Solvent tubes enter a pump module through a slot in each side cover. The slot is open at the cover's front edge so that tubes can be laid in; a plug then closes the front of it and keeps them there.

- Cover wall: 2.5 mm thick.
- Slot: runs 22 mm back from the front edge; 10.1 mm high at the outer face, 10.0 mm at the inner.
- Each slot edge has a round notch, 2.2 mm in diameter, through the wall. Its centre is 5.8 mm behind the front edge and 4.5 mm above or below the slot's centre line.
- At least 10 mm of the slot's length stays free for four tubes of 1.6 mm.
- The front cover closes against the front edge, so nothing may stand past it.
- Fitted and removed by hand, from the front, without tools.
- Laboratory air, 4 to 55 °C.
- Two per module, 4,000 a year.

An H-section suits a slot that is open at one end: the plug slides on from the front and grips the wall above and below. Its grooves are 2.7 mm wide for the 2.5 mm wall and about 2.5 mm deep, so the flanges overlap both faces of the cover and the plug cannot fall in or out.

Something must also stop it from sliding forward again. A 2 mm bead across the web, above and below, stands about 0.5 mm proud and drops into the notches. The beads have to squeeze through a slot lower than they are, so the plug is moulded in soft thermoplastic elastomer; a hard plastic would need spring arms.

At 11 mm long it ends 0.3 mm behind the front edge and leaves 10.7 mm of slot for the tubes. The web is 9.9 mm high, a close fit in the tapering slot. The plug is symmetrical, so it fits either cover and either way up.

The part in CadQuery (millimetres):

```python
"""Slot plug."""

from math import radians, tan
import cadquery as cq

WALL = 2.5
DRAFT = 1
SLOT_H = 10
PLUG_SIZE = (5.5, 11, 15)
BEAD_Z = SLOT_H / 2 - 0.5

t, length, high = PLUG_SIZE

# groove for the cover's wall
depth = (high - SLOT_H) / 2 + 0.05
top = (WALL + 0.2) / 2
bottom = top - depth * tan(radians(DRAFT))
groove = (
    cq.Workplane("XZ")
    .polyline([
        (-top, high / 2),
        (-bottom, high / 2 - depth),
        (bottom, high / 2 - depth),
        (top, high / 2),
    ])
    .close()
    .extrude(length / 2 + 1, both=True)
)

bead = cq.Workplane("YZ", origin=(-2, 0, BEAD_Z)).circle(1).extrude(4)

plug = (
    cq.Workplane("XY")
    .placeSketch(cq.Sketch().rect(t, length).vertices().fillet(1.2))
    .extrude(high / 2, taper=DRAFT)
    .cut(groove)
    .union(bead)
    .mirror("XY", union=True)
)

result = plug
```
